- Four of these carry a robot's upper body on its chassis; 4,000 a year.
- Chassis deck: top face 182 mm above the floor. Body floor: underside at 378 mm. Both have 6.6 mm holes at (±150, -60) and (±150, 80) from the robot's centre.
- The deck end is fastened from below on the bench. The body end is fastened from above, at the end of a long driver.
- The body weighs about 41 kg loaded. A person may also push it with 100 N, 1 m above the floor.
- All four must be equally long, or the body stands crooked.

Both ends are fastened from outside, so this is a plain round bar with a thread in each end. At 4,000 a year it is turned from free-cutting steel and zinc plated. The two faces set its length at 196 mm.

Weight is about 100 N each. The push matters more: 100 N acting 818 mm above the deck gives 82 N m. Over the 140 mm between front and rear pairs that is 82 / 0.14 / 2 = 292 N up or down per standoff, little for an M6 screw. Sideways, 25 N each over half the length gives 25 x 98 / 269 mm³ = 9 MPa in a 14 mm bar.

Strength would allow a thinner bar, but 14 mm leaves 4 mm of steel round the thread and a broad face to stand on. The threads are 14 mm deep in 17 mm holes, and the ends have 0.5 mm chamfers.

CAD program (CadQuery, mm):

```python
"""Body standoff, on its own axis. Its lower end lies on z = 0, which is the deck's top face, 182 mm above the floor."""

import cadquery as cq

DOORS_Z = 611  # middle of the gap between the doors; the body's frame is symmetric about it
DECK_Z = 178
DECK_T = 4
DECK_TOP = DECK_Z + DECK_T
STANDOFF_D = 14
PLATE_T, PLATE_OFF = 3, 230  # floor and roof lie this far from the doors' middle
FLOOR_Z = DOORS_Z - PLATE_OFF


def turned(profile):
    """A solid of revolution from (diameter, z) points, from one end to the other."""
    points = [(0, profile[0][1]), *[(d / 2, z) for d, z in profile], (0, profile[-1][1])]
    return cq.Workplane("XZ").polyline(points).close().revolve(360, (0, 0), (0, 1))


LEAD_IN = 0.5
M6_END = (6, 5, 14, 17)
BODY_STANDOFF_L = FLOOR_Z - PLATE_T - DECK_TOP


def end_threads(part, end, z0, z1):
    """Blind threads in both ends of the part."""
    size, drill, tapped, deep = end
    bore = turned([(size, 0), (size, tapped), (drill, tapped), (drill, deep), (0.2, deep + 0.28 * drill)])
    lower = bore.translate((0, 0, z0))
    upper = bore.rotate((0, 0, 0), (1, 0, 0), 180).translate((0, 0, z1))
    return part.cut(lower).cut(upper)


d = STANDOFF_D
length = BODY_STANDOFF_L
end = M6_END

part = cq.Workplane("XY").circle(d / 2).extrude(length).edges("%CIRCLE").chamfer(LEAD_IN)

result = end_threads(part, end, 0, length)
```
